Two arms carry the board on which a lifter holds a server. This is the left one.

Datum: the board's rear edge on its middle line, at its underside. The board is 470 mm deep, 600 mm wide and 15 mm thick. The arm runs forward under it, 150 mm left of the middle. At the rear it is welded to a solid cross bar, 20 mm wide and 40 mm high, whose top touches the board. The bar's centreline is 10 mm forward of the datum, and its end is cut at 45 degrees.

The board is held by M5 screws from above, at 60 and 340 mm forward. Its underside is countersunk there at 90 degrees, 12.4 mm wide. It must be possible to change it without reaching under.

At its lowest, the board's underside is 125 mm from the floor, and the 75 mm wheels swing in to 162 mm from the middle. The arm takes half of 834 N, centred 235 mm forward. 400 a year, indoors.

Room below and the cross bar's section both point to a 40 mm high arm. I take S235 box tube, 20 x 40 x 2 mm, stood on edge. At the lowest position its underside is 85 mm from the floor, and its outer side clears the wheels by 2 mm.

The load of 417 N acts 215 mm in front of the cross bar, giving 90 N m. Over about 2,050 mm³ that is 44 MPa, so 2 mm of wall is plenty.

The rear end is sawn at 45 degrees to meet the bar's mitre, which also shuts the tube there. The front end is sawn at a slope of 44 degrees, longest at the top. The top wall supports the board to 406 mm, so only the last 64 mm overhang.

A 2 mm wall is too thin to tap for M5. Two 7 mm holes in the top wall take blind rivet nuts, which need no access from below. Their heads, 10 mm wide and 1 mm high, lie in the board's countersinks, so the board rests on the arm. The arm is powder coated after welding.

CAD program (OpenSCAD, mm):

```openscad
/*
Left arm. x runs forward, y to the left, z up.

The origin is on the tube's centreline, in the middle of the mitre:
10 mm forward of the datum, 150 mm left of it and 20 mm below.
*/

$fn = 96;

RIVET_HOLE = 7;
ARM = [20, 40, 2];
ARM_L = 377;
ARM_SLOPE = 44;
ARM_HOLES = [50, 330];

side = -1;

w = ARM[0];
h = ARM[1];
wall = ARM[2];
mitre = w * tan(45 * side);
bevel = h * tan(ARM_SLOPE);
eps = 0.01;

module rounded_rect(size, r) {
    offset(r = r)
        offset(delta = -r)
            square(size, center = true);
}

// Box tube along x
module tube() {
    translate([-h, 0, 0])
        rotate([90, 0, 90])
            linear_extrude(ARM_L + 2 * h)
                difference() {
                    rounded_rect([w, h], 2 * wall);
                    rounded_rect([w - 2 * wall, h - 2 * wall], wall);
                }
}

// Mitred start, seen from above
module plan() {
    linear_extrude(2 * h, center = true)
        polygon([[-mitre, -w], [ARM_L + 2 * h, -w], [ARM_L + 2 * h, w], [mitre, w]]);
}

// Bevelled end, seen from the side
module profile() {
    rotate([90, 0, 0])
        linear_extrude(2 * w, center = true)
            polygon([[-h, -h], [ARM_L - bevel, -h], [ARM_L + bevel, h], [-h, h]]);
}

module arm() {
    difference() {
        intersection() {
            tube();
            plan();
            profile();
        }
        for (x = ARM_HOLES)
            translate([x, 0, h / 2 - wall - eps])
                cylinder(d = RIVET_HOLE, h = wall + 2 * eps);
    }
}

arm();
```
